In a robot's forearm, a 150 W motor hangs beside the only surface that can hold it. Design the mount.

Take the motor's axis as datum. Its face is 42 mm square with a 30 mm spigot and four M3 holes on a 48 mm circle, screwed from the motor's side. The supporting pad is flush with that face. It starts 31 mm below the axis and ends 61 mm below, and has two M6 threads 50 mm below, 16 mm either side.

The belt runs sideways, along the pad, and pulls with about 65 N. Tension is set by moving the motor 2 mm each way. A neighbouring mount can come within 28 mm of the axis on one side, and a cast screw boss stands 28.5 mm from it on the other, so the piece must stay inside both when shifted. Closed, dry space, 5 to 45 °C. One per arm, 600 arms a year.

Pad and motor face are flush, so a flat plate bridges them: laser cut from 4.76 mm S235, drilled, tapped and zinc plated.

It is 80 × 48 mm and reaches 22 mm above the axis and 58 mm below. The 48 mm width is set by the neighbour. At 52 mm, 26 mm plus 2 mm of shift comes to the full 28 mm, and the M6 screws have 0.3 mm of play in their slots, so the plate could slide to 28.3 mm and touch the neighbour. Until the screws are tight, the belt can also tilt the plate that way, by 0.6 mm over the 32 mm between them. That moves the upper corners, 66 mm above the screws, by 1.2 mm; with what sideways play is left, the slots add 1.3 mm at most. A 50 mm plate would still reach 25 + 2 + 1.3 = 28.3 mm. At 48 mm it is 24 + 2 + 1.3 = 27.3 mm, which clears the neighbour by 0.7 mm and the boss on the other side by at least 1.2 mm.

The motor's spigot sits in a 30.4 mm bore, and its M3 screws go into threads in the plate. Two slots for M6, 50 mm below the axis, allow the 2 mm each way.

The motor overhangs its screws, so the belt also tries to turn the plate: 65 N × 50 mm = 3.3 N·m. Over the 32 mm between the screws that is about 100 N each, which M6 screws hold easily by friction.

CAD program (build123d, mm):

```python
"""A6 motor plate.

The origin is on the motor's axis, in the plane of its face. x points down to the pad's screws,
y along the pad toward the neighbouring mount, and z away from the motor.
"""

import math
from collections import namedtuple
from build123d import *

ELBOW_Z = 200
WRIST_X = 630
PITCH = {3: 0.5, 4: 0.7, 5: 0.8, 6: 1, 8: 1.25, 10: 1.5}
CLEAR = {3: 3.4, 4: 4.5, 5: 5.5, 6: 6.6, 8: 9, 10: 11}
PLATE = 4.76
HOLDER_PLATE = 6.35
Servo = namedtuple("Servo", "frame flange length cap cap_l spigot spigot_l circle m shaft shaft_l rotor sockets out")
A4_SERVO = Servo(60, 7, 104, 54, 22, 50, 3, 70, 5, 14, 32, (36, 50), [(30, 0, -90), (27, 0, -115)], None)
A5_SERVO = Servo(60, 7, 94, 56, 26, 50, 3, 70, 5, 11, 20, (36, 28), [(28, -12, -111), (28, 12, -111)], None)
A6_SERVO = Servo(42, 7, 100, 40, 26, 30, 3, 48, 3, 10, 32, (24, 48), [(20, 0, -106), (20, 0, -118)], None)
A4_SEAT_X = 52
BELT_PITCH = 5
A4_BELT, A5_BELT, A6_BELT = (96, 52, 34), (165, 40, 30), (180, 32, 20)
WRIST_MOTOR_Z, PLATE_SLOT, PLATE_SCREW_Z = 67, 4, 17
PLATE_PAD_Y = -62
A6_MOTOR_PLATE = (80, 48, 6, 18)  # length, width, corner, shift; the width allows for slide and tilt in the slots
X, Y, Z = Vector(1, 0, 0), Vector(0, 1, 0), Vector(0, 0, 1)
CUT = Mode.SUBTRACT


def at(point, way=Z, across=None):
    """A place at point, with its z along way and its x along across."""
    return Plane(point, across or (Y if abs(Vector(way).X) > 0.99 else X - Vector(way) * Vector(way).X), way).location


def polar(r, angle):
    return r * math.cos(math.radians(angle)), r * math.sin(math.radians(angle))


def circle_of(place, d, count, z=0, start=0, skip=()):
    """Places evenly spaced on a circle of diameter d."""
    return [place * Pos(*polar(d / 2, start + 360 * k / count), z) for k in range(count) if k not in skip]


def pitch_r(teeth):
    return teeth * BELT_PITCH / (2 * math.pi)


def centres(belt):
    """The distance at which a belt is taut on its two pulleys."""
    free = (belt[0] - (belt[1] + belt[2]) / 2) * BELT_PITCH / 4
    return free + math.sqrt(free ** 2 - (pitch_r(belt[1]) - pitch_r(belt[2])) ** 2 / 2)


OVER = Rot(180, 0, 0)
BASE = Location()
A4_MOTOR_AT = at((A4_SEAT_X + HOLDER_PLATE, centres(A4_BELT), ELBOW_Z), -X, -Z)
A5_MOTOR_X, A6_MOTOR_X = (WRIST_X - math.sqrt(centres(belt) ** 2 - WRIST_MOTOR_Z ** 2) for belt in (A5_BELT, A6_BELT))
A5_MOTOR_AT, A6_MOTOR_AT = (at((x, PLATE_PAD_Y, WRIST_MOTOR_Z), -Y, -Z) for x in (A5_MOTOR_X, A6_MOTOR_X))
Screws = namedtuple("Screws", "m length grip spots")


def motor_screws(servo, place, length):
    return Screws(servo.m, length, servo.flange, circle_of(place * OVER, servo.circle, 4, servo.flange, 45))


A4_MOTOR_SCREWS, A5_MOTOR_SCREWS, A6_MOTOR_SCREWS = (motor_screws(servo, place, 12) for servo, place in ((A4_SERVO, A4_MOTOR_AT), (A5_SERVO, A5_MOTOR_AT), (A6_SERVO, A6_MOTOR_AT)))
A5_PLATE_SCREWS, A6_PLATE_SCREWS = (Screws(6, 16, PLATE, [place * Pos(WRIST_MOTOR_Z - PLATE_SCREW_Z, s * 16, PLATE) for s in (-1, 1)]) for place in (A5_MOTOR_AT, A6_MOTOR_AT))


def half_section(corners):
    """The face in the XZ plane that a round piece is revolved from."""
    points, edges, ends = [Vector(c[0] / 2, 0, c[1]) for c in corners], [], []
    for k, (corner, p) in enumerate(zip(corners, points)):
        size = corner[2] if len(corner) > 2 else 0
        back, on = (points[k - 1] - p).normalized(), (points[(k + 1) % len(points)] - p).normalized()
        half = math.radians(back.get_angle(on)) / 2
        leg = size if size >= 0 else -size / math.tan(half)
        ends.append((p + back * leg, p + on * leg))
        if size > 0:
            edges.append(Edge.make_line(*ends[-1]))
        elif size < 0:
            edges.append(Edge.make_three_point_arc(ends[-1][0], p + (back + on).normalized() * (size - size / math.sin(half)), ends[-1][1]))
    edges += [Edge.make_line(ends[k - 1][1], ends[k][0]) for k in range(len(ends))]
    return Face(Wire.combine(edges)[0])


def turned(corners, place=BASE):
    return place * Solid.revolve(half_section(corners), 360, Axis.Z)


def rod(d, z0, z1, place=BASE):
    return place * Solid.make_cylinder(d / 2, abs(z1 - z0), Plane.XY.offset(min(z0, z1)))


def outline(circles, inset=0):
    """The face in the XY plane inside a taut line round the circles."""
    rings, lines = [(Vector(x, y), r - inset) for x, y, r in circles], []
    for (a, ra), (b, rb) in zip(rings, rings[1:] + rings[:1]):
        turn = math.atan2((b - a).Y, (b - a).X) - math.asin((rb - ra) / (b - a).length)
        out = Vector(math.sin(turn), -math.cos(turn))
        lines.append(Edge.make_line(a + out * ra, b + out * rb))
    arcs = [Edge.make_tangent_arc(line @ 1, line % 1, after @ 0) for line, after in zip(lines, lines[1:] + lines[:1])]
    return Face(Wire([edge for pair in zip(lines, arcs) for edge in pair]))


def oblong(length, width, r, x=0, y=0):
    return [(x + i * (length / 2 - r), y + j * (width / 2 - r), r) for i, j in ((-1, -1), (1, -1), (1, 1), (-1, 1))]


def slab(circles, z0, z1, place=BASE, draft=0, edge=0, inset=0):
    """An outline drawn out from z0 to z1, narrowing by the draft, its far edge rounded."""
    face = Pos(0, 0, z0) * outline(circles, inset)
    solid = Solid.extrude_taper(face, Z * abs(z1 - z0), draft) if draft else Solid.extrude(face, Z * abs(z1 - z0))
    if edge:
        solid = solid.fillet(edge, solid.faces().sort_by(Axis.Z)[-1].edges())
    return place * (solid if z1 > z0 else solid.mirror(Plane.XY.offset(z0)))


def seen_from(place, screws):
    return screws._replace(spots=[place.inverse() * spot for spot in screws.spots])


def tapped_hole(m, depth, place, pitch=None, drilled=None):
    """A blind thread under the face at place, with its core hole and the drill's point."""
    pitch = pitch or PITCH[m]
    core = round(m - pitch + 0.001, 1)
    end = drilled or depth + 2 * pitch
    return turned([(0, 0), (m, 0), (m, -depth), (core, -depth), (core, -end), (0, -end - core / 2 * math.tan(math.radians(20)))], place)


def thread_depth(screws):
    return screws.length - screws.grip + 2 * PITCH[screws.m]


def tapped(screws, through=0):
    """The threads that the screws go into: blind, or through so much."""
    mouths = [spot * Pos(0, 0, -screws.grip) for spot in screws.spots]
    return [rod(screws.m, -through, 0, mouth) if through else tapped_hole(screws.m, thread_depth(screws), mouth) for mouth in mouths]


def flat_piece(circles, thickness, holes):
    with BuildPart() as piece:
        extrude(outline(circles), thickness, dir=Z)
        add(holes, mode=CUT)
    return piece.part


def slots(screws, way):
    """Long holes that let a motor move to tension its belt."""
    return [slab([(s * PLATE_SLOT / 2, 0, CLEAR[screws.m] / 2) for s in (-1, 1)], -1, 9, at((spot.position.X, spot.position.Y, 0), Z, way)) for spot in screws.spots]


size = A6_MOTOR_PLATE
bore = A6_SERVO.spigot + 0.4
place = A6_MOTOR_AT
motor = A6_MOTOR_SCREWS
holding = A6_PLATE_SCREWS

result = flat_piece(oblong(*size), holding.grip, [rod(bore, -1, 9), *tapped(seen_from(place, motor), holding.grip), *slots(seen_from(place, holding), Y)])
```
